For small bores, a bearing heater has a loose bar of stacked iron strips that is laid by hand across two magnet poles. One of these parts lies on each side of the stack and presses the strips together.

- Stack: 350 mm long, 30 mm high and 30 mm thick, of 0.5 mm strips standing on edge.
- Four rivets of 4 mm pass through it at mid-height, 45 and 135 mm to either side of the middle. Their heads are 7 mm across.
- The stack's top and bottom are ground, and either may lie on the poles. Nothing may hold them off.
- The complete bar must pass a 50 mm bore.
- It works in a 50 Hz field, and should add little heat of its own.
- Handled with greasy gloves; swarf about.
- Two per heater, 800 a year.

A 7 mm rivet head bearing straight on a 0.5 mm strip would grip only a small patch. A flat cheek of 1.5 mm sheet spreads that grip along the stack, so it runs the full 350 mm.

I take 304 stainless. It is practically non-magnetic, so it draws little of the flux that would heat a solid strip of carbon steel. Laser cutting makes outline and holes in one go, without a tool.

The cheek is 29 mm high on a 30 mm stack. Centred, it stays 0.5 mm back from both ground faces, so the iron touches the poles whichever way up the bar is laid. A cheek standing proud would open a gap there.

Four 4.2 mm holes at 90 mm pitch take the rivets. With both cheeks the bar is 33 mm thick. Across the cheeks' corners it measures √(33² + 29²) = 43.9 mm, so it passes a 50 mm bore with 3 mm to spare all round. The rivet heads, 2.4 mm high, stay inside that circle. The corners are rounded to 1 mm.

CAD program (CadQuery, mm):

```python
"""Small yoke cheek. Spreads the rivets' grip, and stays clear of the ground faces. Drawn lying flat, with the stack's height along Y."""

import cadquery as cq

SHEET = 1.5
SMALL_YOKE_L = 350
SMALL_YOKE_W = 30
CHEEK_LIFT = 0.5
RIVET_HOLE = 4.2
RIVET_PITCH = 90
RIVETS = [((k - 1.5) * RIVET_PITCH, 0) for k in range(4)]

cheek = (
    cq.Workplane("XY")
    .box(SMALL_YOKE_L, SMALL_YOKE_W - 2 * CHEEK_LIFT, SHEET, centered=(True, True, False))
    .edges("|Z")
    .fillet(1)
    .faces(">Z")
    .workplane(origin=(0, 0, SHEET))
    .pushPoints(RIVETS)
    .hole(RIVET_HOLE)
)

result = cheek
```
